This small part carries an encoder's glass code disc and its turn-counting magnet on the tail of a motor shaft. Take z from the shaft's 9 mm shoulder, away from the motor.

A stub 5.99 mm across and 6 mm long stands on the shoulder, with an M3 thread in its end for a socket screw 8 mm long (head 5.5 by 3 mm). The hub passes through a 14 mm hole in a fixed floor that ends at z = 3.8. The code disc is 26 mm across with a 12 mm bore, 1 mm thick. The sensor's face is at z = 10.9 and wants a 1.5 mm gap. The disc gets nudged until its track runs true within 0.005 mm, and then glued. The magnet ring, 12 by 8 by 1.5 mm, should end 0.8 mm short of the circuit board at z = 11.8. 5,000 rpm, up to 80 C, 6,000 a year.

Runout is what counts, so the hub is turned from 6061 bar, and the disc's seat is cut with the finished shank held in a collet.

Its end face sits on the shaft's shoulder, and a 6 mm socket, 0.5 mm deeper than the stub is long, centres it. The screw's head sinks into a recess 3 mm deep and so stays off the board.

A flange 16 mm across puts the glass at z = 8.4 to 9.4, which gives the sensor its 1.5 mm. The seat inside the disc's bore is only 11.5 mm: 0.25 mm a side for centring. The glue is soft and on the flange's face alone, so aluminium that grows faster than glass can't crack the disc from within; a hard glue would stretch the glass along with the flange. Above that, a 7.9 mm step carries the magnet, which ends with the hub at z = 11. The 11 mm shank clears the floor's hole by 1.5 mm a side.

The part in CadQuery (millimetres):

```python
"""Encoder hub. The glass disc is glued on the flange's face only, so the hub can grow in its bore.

Here z = 0 lies 1.8 mm out from the shaft's shoulder, and the hub's end face is at -1.8.
"""

import cadquery as cq

CLEAR = {2.5: 2.9, 3: 3.4, 4: 4.5}
LEAD_IN = 0.3
STUB_D = 6
STUB_L = 6
BASE_H = 10
READ_GAP = 1.5
DETECTOR_H = 0.9
CODE_BORE = 12
CODE_T = 1
CODE_ROOM = 0.25
CODE_AT = BASE_H - DETECTOR_H - READ_GAP - CODE_T
HUB_AT, HUB_END, HUB_D, HUB_FLANGE_D, HUB_FLANGE_T, HUB_RECESS_D, HUB_RECESS = -1.8, 9.2, 11, 16, 1, 6, 3
POLE_RING_BORE = 8
POLE_RING_T = 1.5
BOND = 0.1

HUB_SOCKET, CODE_SEAT_R, POLE_SEAT_R = STUB_L + 0.5, CODE_BORE / 2 - CODE_ROOM, (POLE_RING_BORE - BOND) / 2
HUB_BACK_CORNERS = [(HUB_D / 2 - LEAD_IN, HUB_AT), (HUB_D / 2, HUB_AT + LEAD_IN), (HUB_D / 2, CODE_AT - HUB_FLANGE_T), (HUB_FLANGE_D / 2, CODE_AT - HUB_FLANGE_T)]
HUB_TOP_CORNERS = [(HUB_FLANGE_D / 2, CODE_AT), (CODE_SEAT_R, CODE_AT), (CODE_SEAT_R, HUB_END - POLE_RING_T - LEAD_IN), (CODE_SEAT_R - LEAD_IN, HUB_END - POLE_RING_T),
                   (POLE_SEAT_R, HUB_END - POLE_RING_T), (POLE_SEAT_R, HUB_END - LEAD_IN), (POLE_SEAT_R - LEAD_IN, HUB_END)]

result = (
    cq.Workplane("XZ")
    .polyline([(0, HUB_AT), *HUB_BACK_CORNERS, *HUB_TOP_CORNERS, (0, HUB_END)])
    .close()
    .revolve(360, (0, 0, 0), (0, 1, 0))
    .faces("<Z")
    .workplane()
    .cskHole(STUB_D, STUB_D + 2 * LEAD_IN, 90, depth=HUB_SOCKET)
    .faces(">Z")
    .workplane()
    .cboreHole(CLEAR[3], HUB_RECESS_D, HUB_RECESS)
)
```
